Design the metal plate behind two self-adhesive 868 MHz patch antennas on a robot's rear deck. It is tilted 27 degrees, facing up and aft. On the plane of its two support brackets, x runs down the slope and y across. Bracket nuts, M5, are at x −80 and 56, y ±67.5; the brackets are 20 mm wide. The patches are 88 mm square and weigh 45 g each, centred at x −14, y ±62. Each lead leaves through the back, 20 mm up the slope and 25 mm toward −y from its patch's centre, in a 7.2 mm sleeve. Metal must continue at least 30 mm past the patches' outer edges. The frame behind limits the plate at x −120, the deck at x 97. The −y patch's spare lead, about 4.5 m of 6 mm coax, lies coiled against the patches' faces; the plate carries nothing else. Rain, sun and hands reach it. 50 a year.

A flat conducting sheet is all that the antennas need. I take 2 mm aluminium 5052, which weighs about 0.3 kg at this size and stands the weather under paint.

The plate is 190 × 290 mm. That leaves 37 mm of metal above the patches, 65 mm below and 39 mm at each side. Its lower edge, at x 95, stays just off the deck.

The coiled lead can't stay where it is. Its braid is metal in front of the patches, which detunes them and blocks part of their signal, and no plate behind them cures that. The −y patch's lead must be cut to the length it needs and given a new plug, so that nothing lies over the faces. The plate itself doesn't change.

Four 5.5 mm holes match the bracket nuts and lie outside the patches, so the plate comes off with the antennas still glued on. Two 8 mm holes let the lead sleeves through; the nearer one clears its bracket by 5.5 mm. The outline and all holes are laser-cut in one go. The corners have a 6 mm radius and the edges are tumbled, because people will touch them.

The model, in FreeCAD:

```python
"""Ground plane. Carries the two patch antennas, and turns them up and aft, to the operator; +x runs down its slope."""

import FreeCAD as App
import Part
from FreeCAD import Vector

CLEAR = {3: 3.4, 4: 4.5, 5: 5.5, 6: 6.6, 8: 9, 10: 11, 12: 13.5}  # ISO 273 clearance holes
LANE = 135
GROUND_PLANE = (190, 290, 2)
GROUND_PLANE_SCREWS = [(x, e * LANE / 2) for x in (-80, 56) for e in (-1, 1)]
PATCH_AT = [(-14, e * 62) for e in (-1, 1)]
PATCH_FEED = (-20, -25)
FEED_HOLE = 8


def plate(length, width, t, holes=(), d=0, corner=0):
    """A flat bar or plate on z = 0, centred, with holes of diameter d."""
    bar = Part.makeBox(length, width, t, Vector(-length / 2, -width / 2, 0))
    if corner:
        upright = [e for e in bar.Edges if e.BoundBox.ZLength > t / 2]
        bar = bar.makeFillet(corner, upright)
    if holes:
        bar = bar.cut([Part.makeCylinder(d / 2, t, Vector(x, y, 0)) for x, y in holes])
    return bar


plane = plate(*GROUND_PLANE, GROUND_PLANE_SCREWS, CLEAR[5], 6)
for x, y in PATCH_AT:
    feed = Vector(x + PATCH_FEED[0], y + PATCH_FEED[1], 0)
    plane = plane.cut(Part.makeCylinder(FEED_HOLE / 2, GROUND_PLANE[2], feed))

result = plane
Part.show(result)
```
